Chips fall on a robot's floor track from the machines beside it. Each 1,785 mm section of the track needs a fixed cover over its two guide rails, while the carriage runs past above, below and beside it.

Heights are from the cover's supports, widths from the track's middle.

- The supports are level steel edges up to 300 mm either side, at both ends of the section and at two ribs between. The ribs have M6 threads at ±250 mm, 168 and 1,060.5 mm from the section's start.
- The rails' outer edges lie at ±422.5 mm and must be covered.
- Carriage parts pass 54 mm above, 64 mm below, and at ±435 mm. Buffers and their strikers reach up to 29 mm below the supports, but no further out than ±411 mm.
- Neighbouring covers must not touch when they warm up.
- It must come off from above, with no edges that cut hands.
- Yearly need: 360.

The rails and the carriage leave a band of only 12.5 mm for the cover's edge. At 850 mm overall width, the cover reaches 2.5 mm past the rails and keeps 10 mm from the carriage.

It is one sheet of 3 mm S235, laser-cut and bent. The sheet overhangs its supports by 125 mm on each side, so both long edges are folded down into skirts 35 mm high overall. The skirts stiffen the overhang and lead drips down past the top. They hang 11 mm outside the buffers and end 32 mm above the carriage parts below.

The length is 1,783 mm, which leaves a 2 mm gap to the next cover. Four 6.6 mm holes take M6 button-head screws from above. The sheet is too large to tumble, so its cut edges are brushed to a 0.3 mm break while it is still flat, then it is bent and powder-coated.

The part in build123d (millimetres):

```python
"""Top cover."""

import math
from collections import namedtuple
from functools import cache
from build123d import *

Bolts = namedtuple("Bolts", "size length grip spots head", defaults=["ISO4762"])
Drilled = namedtuple("Drilled", "at out d depth tap thread flat", defaults=[0, 0, False])


def grid(us, vs):
    return [(u, v) for u in us for v in vs]


def mirrored(half):
    """A whole outline from its half at u over 0."""
    return [*half, *[(-u, *rest) for u, *rest in reversed(half)]]


CLEARANCE = {3: 3.4, 4: 4.5, 5: 5.5, 6: 6.6, 8: 9, 10: 11, 12: 13.5, 16: 17.5, 20: 22}  # ISO 273 medium
CAP_HEAD = {3: (5.5, 2.5), 4: (7, 3), 5: (8.5, 4), 6: (10, 5), 8: (13, 6), 10: (16, 8), 12: (18, 10), 16: (24, 14), 20: (30, 17)}  # ISO 4762
EDGE_BREAK = 0.3  # on the cut edges that a hand meets
RAIL_PITCH = 105  # size 45 profile rail
SECTION = 17 * RAIL_PITCH
SLEEPER_YS = (130, 130 + SECTION / 2)
COVER_W = 850
COVER_SKIRT = 35
COVER_T = 3
COVER_GAP = 2
COVER_BOLTS = Bolts(6, 12, COVER_T, grid((-250, 250), [y + 38 for y in SLEEPER_YS]), "ISO7380")


def facing(way, x=0, y=0, z=0):
    """The plane through a point that looks that way; upright planes have v upward."""
    normal, across = {"+X": ((1, 0, 0), (0, 1, 0)), "-X": ((-1, 0, 0), (0, -1, 0)), "+Y": ((0, 1, 0), (-1, 0, 0)),
                      "-Y": ((0, -1, 0), (1, 0, 0)), "+Z": ((0, 0, 1), (1, 0, 0)), "-Z": ((0, 0, -1), (1, 0, 0))}[way]
    return Plane((x, y, z), across, normal)


TOP = facing("+Z")
FRONT = facing("-Y")
AHEAD = facing("+Y")
CUT = Mode.SUBTRACT


def outline(corners):
    """The closed wire through corners that are sharp, rounded or chamfered."""
    points, runs = [Vector(c[0], c[1]) for c in corners], []
    for k, (point, corner) in enumerate(zip(points, corners)):
        r = corner[2] if len(corner) > 2 else 0
        back, on = ((points[n % len(points)] - point).normalized() for n in (k - 1, k + 1))
        half = math.radians(back.get_angle(on)) / 2
        reach = r / math.tan(half) if r > 0 else -r
        crown = [point + (back + on).normalized() * (r / math.sin(half) - r)] if r > 0 else []
        runs.append([point + back * reach, *crown, point + on * reach])
    edges = []
    for run, following in zip(runs, runs[1:] + runs[:1]):
        for stretch in (run, [run[-1], following[0]]):
            if (stretch[0] - stretch[-1]).length > 1e-6:
                edges.append(Edge.make_three_point_arc(*stretch) if len(stretch) == 3 else Edge.make_line(*stretch))
    return Wire(edges)


def prism(corners, start, end, plane=TOP, mode=Mode.ADD):
    extrude(plane.offset(start) * Face(outline(corners)), end - start, plane.z_dir, mode=mode)


def half_section(profile):
    return outline([(d / 2, *rest) for d, *rest in profile])


def bend_radius(t):
    return t if t < 6 else 1.5 * t


def folded(line, t, start, end, plane=FRONT):
    """Sheet of thickness t on the left of a line, with a true bend at each of its corners."""
    points, near, far = [Vector(*p) for p in line], [], []
    for k, point in enumerate(points):
        a = (points[max(k, 1)] - points[max(k, 1) - 1]).normalized()
        b = (points[k + 1] - point).normalized() if k + 1 < len(points) else a
        turn, other = a.cross(b).Z, point + Vector(0, 0, 1).cross(a + b) * (t / (1 + a.dot(b)))
        near.append((point.X, point.Y, bend_radius(t) + t * (turn > 0) if turn else 0))
        far.append((other.X, other.Y, bend_radius(t) + t * (turn < 0) if turn else 0))
    prism(near + far[::-1], start, end, plane)


def holes(face, spots, d, depth, flat=False):
    return [Drilled(face.from_local_coords(spot), face.z_dir, d, depth, flat=flat) for spot in spots]


def passing(bolts, face, sunk=0):
    """The holes in what a set of screws clamps onto face; sunk is the depth of counterbore or spot face."""
    bores = holes(face.offset(bolts.grip + sunk), bolts.spots, CAP_HEAD[bolts.size][0] + 2, sunk, flat=True) if sunk else []
    return bores + holes(face.offset(bolts.grip + sunk), bolts.spots, CLEARANCE[bolts.size], bolts.grip + sunk + 1)


@cache
def drill_shape(d, depth, tap, thread, flat):
    point = 0 if flat else d / 2 / math.tan(math.radians(59))
    mouth = [(tap, 0), (tap, -thread), (d, -thread)] if tap else [(d, 0)]
    return Solid.revolve(Plane.XZ * Face(half_section([(0, 0), *mouth, (d, -depth), (0, -depth - point)])), 360, Axis.Z)


def drill(list_of_holes):
    if list_of_holes:
        add([Plane(hole.at, z_dir=hole.out) * drill_shape(*hole[2:]) for hole in list_of_holes], mode=CUT, clean=False)


def top_cover_blank():
    with BuildPart() as cover:
        folded(mirrored([(COVER_W / 2, COVER_T - COVER_SKIRT), (COVER_W / 2, COVER_T)]), COVER_T, COVER_GAP / 2, SECTION - COVER_GAP / 2, AHEAD)
        drill(passing(COVER_BOLTS, TOP))
    return cover.part


blank = top_cover_blank()
t = COVER_T

with BuildPart() as piece:
    add(blank)
    rim = [face for face in faces() if any(edge.geom_type == GeomType.LINE and abs(edge.length - t) < 0.01 for edge in face.edges()) and not any(edge.is_closed for edge in face.edges())]
    chamfer([edge for edge in edges() if sum(edge in face.edges() for face in rim) == 1], EDGE_BREAK)

result = piece.part
```
